An operator in gloves opens and shuts the arm locks of a spraying drone by a flat metal lever, and needs a comfortable end on it, 80,000 a year. The lever's bar is 10 mm wide, 8 mm thick and straight for its last 50 mm; when shut it lies beside the arm's tube, whose surface is 12.5 mm from the bar's centreline on the 10 mm wide axis, and it swings away from the tube to open and back to shut, which takes about 65 N. Sun, dust and crop chemicals reach it.

With only 7.5 mm between bar and tube, gloved fingers can't get behind the lever. The grip therefore has a tab that stands out sideways, across the bar's thickness, where it can be pulled from either face.

- A closed cap 36 mm deep slides over the bar's end and is glued. Its body is 16 × 14 mm at the widest, which still leaves 4.5 mm to the tube.
- The pocket is 10.3 × 8.3 mm at its closed end and opens slightly toward the mouth, so it releases from a plain core and finds the bar easily. Without play at the closed end, a bar 0.2 mm too thick would stop the cap 0.1 / tan 0.6° = 9.5 mm short; the glue fills the play.
- The tab reaches 29 mm beyond the body, 15.5 mm high and about 4.2 mm thick. With the full 65 N at its very tip, 1,885 N mm gives about 46 MPa in the plain section, which PA6-GF30 carries. But in sharp inner corners at the cap the stress would peak at about 2.5 times that, 115 MPa, and damp PA6-GF30 breaks at roughly 100 MPa. The corners on both faces of the tab therefore have a radius of 1 mm, and the peak is about 1.5 times, 69 MPa. The corner under the tab stays sharp, but lies within 1 mm of the middle of its thickness, where bending gives at most 46 × 1 / 2.2 = 21 MPa, and 52 MPa at the peak.
- The mould parts 2 mm above the foot of the tab, so cap and tab need no slide. The edges of the cap's end and of the tab are rounded to 1.5 mm in one run, as sharp long edges would cut into the fingers that pull there. The tab's lower edges lie in the other half of the mould, where the cap is 0.2 mm slimmer all round.

The part in CadQuery (millimetres):

```python
"""Latch grip. A cap on the lever's end, with a tab for the fingers."""

import math
import cadquery as cq

DRAFT = 1
THREAD_DRAFT = 0.6
WALL = 2.5  # over the bar's end
LEVER_T = 8
HANDLE = (-40, -30, 150)
GRIP_LONG, GRIP_TAB, GRIP_TAB_Z = 36, (2.2, 36, 2), (-13, -11)  # the tab's half thickness, reach and tip radius; its foot, and where the mould parts
EDGE_R, ROOT_R = 1.5, 1  # for the hand, and where the tab meets the cap
CAP_STEP, GLUE_PLAY = 0.2, 0.15  # all round: the cap is slimmer below the parting, and the pocket wider than the bar


def tan(angle):
    return math.tan(math.radians(angle))


bar = HANDLE[1] - HANDLE[0]
side, (half, reach, tip), (foot, parting) = WALL + 0.5, GRIP_TAB, GRIP_TAB_Z
length, width, corner = bar + 2 * side, LEVER_T + 2 * side, side + 0.5
x, face = length / 2, width / 2  # the cap's face that the tab stands on

# cap and tab are one outline, so that the root's radius and the rounded edges run on without a break
outline = (
    cq.Sketch()
    .polygon([
        (-x, -face), (x, -face), (x, face), (half, face), (half, reach),
        (-half, reach), (-half, face), (-x, face), (-x, -face),
    ])
    .vertices("<X or >X").fillet(corner)
    .reset()
    .vertices(">Y").fillet(tip)
    .reset()
    .vertices(cq.selectors.BoxSelector((-half - 0.5, face - 0.5, -1), (half + 0.5, face + 0.5, 1))).fillet(ROOT_R)
    .reset()
)
lower = cq.Workplane("XY", origin=(0, 0, parting)).placeSketch(outline).extrude(foot - parting, taper=DRAFT)
upper = cq.Workplane("XY", origin=(0, 0, parting)).placeSketch(outline).extrude(WALL - parting, taper=DRAFT)
part = lower.union(upper)
for end in ("<Z", ">Z"):
    part = part.faces(end).edges().fillet(EDGE_R)

slim = (
    cq.Sketch()
    .rect(length - 2 * CAP_STEP, width - 2 * CAP_STEP)
    .vertices().fillet(corner - CAP_STEP)
    .reset()
)
sleeve = cq.Workplane("XY", origin=(0, 0, parting)).placeSketch(slim).extrude(-GRIP_LONG - parting, taper=DRAFT)

play = GLUE_PLAY + GRIP_LONG * tan(THREAD_DRAFT)  # at the pocket's mouth
pocket = (
    cq.Workplane("XY", origin=(0, 0, -GRIP_LONG))
    .rect(bar + 2 * play, LEVER_T + 2 * play)
    .extrude(GRIP_LONG, taper=THREAD_DRAFT)
)

result = part.union(sleeve).cut(pocket)
```
